An energy chain runs beside a telescopic boom and ends at the boom's moving fork. A long sheet guide under the chain ends there as well. We need the bracket that holds both ends.

From the fork cheek's outer face, its top edge and its rear edge:
- the cheek is 12 mm S355 plate, and the bracket can be welded to it;
- the chain's middle is 57.5 mm out from the cheek;
- the guide is 80 mm wide, and its underside lies 6 mm below the cheek's top edge;
- the guide runs from 60 mm ahead of the rear edge to 1190 mm behind it, and rests on a roller that is 130 mm behind that edge with the boom drawn in, and 830 mm with it out;
- guide (2 mm) and chain bracket (3 mm) are held together by two M5 × 12 screws from above, 30 mm ahead of the rear edge and 18 mm either side of the chain's middle.

Chain, lines and guide weigh about 5 kg; allow 150 N for jolts. Painted, outdoors, 150 a year.

The load is small, so the screws decide the thickness. After 5 mm of guide and chain bracket, an M5 × 12 screw has 7 mm left. A 10 mm plate takes that in a plain tapped hole, with no nut to hold from below. The bending is minor, though the guide works as a lever. With the boom drawn in, its middle lies 435 mm behind the roller and the screws 160 mm ahead of it, so the guide pulls the arm up with 150 N × 435 / 160, about 410 N. 410 N × 57.5 mm on a section 60 mm wide and 10 mm thick is about 24 MPa, and S355 yields at 355 MPa, which leaves ample room for the twist from the guide.

The arm is a flat S355 plate, laser-cut, 60 mm along the boom and 99.5 mm outward. It reaches 42 mm past the chain's middle, so the 80 mm guide is supported across its full width with 2 mm to spare. The two outer corners are rounded to 6 mm.

The inner edge butts square against the cheek. The arm's top lies 6 mm below the cheek's edge, which leaves a ledge for the weld.

The model, in CadQuery:

```python
"""Guide arm. X runs forward from the cheek's rear edge, Y from the chain's middle toward the cheek, whose outer face is at y = 57.5, and Z up from the arm's underside, 16 below the cheek's top edge."""

import cadquery as cq

WALL = 10
PLATE = 12
SHIM, SHIM_PLAY = 2, 0.5  # a fork is welded within 2, and its shims are chosen to leave this play
FORK_GAP = SHIM + SHIM_PLAY
CHAIN_Y = -122
CHAIN_SCREW = (30, 18)  # past the last link, and each side of the middle
JIB_Y = 67
FORK_Y = JIB_Y - FORK_GAP - PLATE

arm = (
    cq.Workplane("XY", origin=(0, -42, 0))
    .box(60, -FORK_Y - PLATE - CHAIN_Y + 42, WALL, centered=False)
    .edges("|Z and <Y")
    .fillet(6)
    .faces(">Z")
    .workplane(origin=(0, 0, 0))
    .pushPoints([(CHAIN_SCREW[0], side * CHAIN_SCREW[1]) for side in (-1, 1)])
    .hole(5)
)

result = arm
```
